Two places in a cabinet door use this bearing on a 6 mm steel pin. At the hinge it carries the door's 30 N and keeps the door's 1.5 mm bottom plate 3.5 mm above a fixed steel lug; it sits in an 8.2 mm hole. At the end of the door's stay it slides along an 8.4 mm wide slot in the same plate, again with 3.5 mm to the steel link below, and takes 200 N sideways when the door is stopped. Above the plate, a retaining clip closes the hinge's pin and a head the stay's; both are 11 mm across and must not pinch the plate. A side wall stands 6.8 mm from the hinge axis. The door is moved by hand, indoors, without regular greasing. Yearly need: 1,200.

Both places want a spacer that turns or slides on steel without grease, so I use free-machining brass. A shoulder bush does it: a flange 3.5 mm thick fills the gap, and a spigot 8 mm across enters the plate.

The spigot is 1.7 mm long, 0.2 mm more than the plate. The clip or head therefore bears on brass, and the plate stays free to turn or slide. The flange is 11 mm across, which clears the side wall by 1.3 mm and covers the slot's edges. Under the door's weight it sees about 0.7 MPa. The 200 N stop load puts 200 / (8 x 1.5) = 17 MPa on the spigot.

The bore is 6.1 mm for a running fit. Everything is round about one axis, so it is turned, drilled and parted from bar in one chucking, with 0.3 mm chamfers at both ends, then tumbled.

CAD program (FreeCAD, mm):

```python
"""Hinge bush. Brass shoulder bush: the door's thrust bearing, and the shoe on the stay's sliding end.

Drawn upside down: in the door the flange lies under the bottom plate and the spigot points up. z = 0 is the plate's underside.
"""

import FreeCAD as App
import Part
from FreeCAD import Vector

BUSH_D, BUSH_L, BUSH_FLANGE_D, BUSH_FLANGE_T = 8, 1.7, 11, 3.5
BUSH_BORE = 6.1
BUSH_CHAMFER = 0.3

flange = Part.makeCylinder(BUSH_FLANGE_D / 2, BUSH_FLANGE_T)
spigot = Part.makeCylinder(BUSH_D / 2, BUSH_L, Vector(0, 0, -BUSH_L))
bush = flange.fuse(spigot).removeSplitter()

circles = [e for e in bush.Edges if isinstance(e.Curve, Part.Circle)]
circles.sort(key=lambda e: e.CenterOfMass.z)
bush = bush.makeChamfer(BUSH_CHAMFER, [circles[end] for end in (0, -1)])

bore = Part.makeCylinder(BUSH_BORE / 2, BUSH_L + BUSH_FLANGE_T + 2, Vector(0, 0, -BUSH_L - 1))
bush = bush.cut(bore)

result = bush
Part.show(result)
```
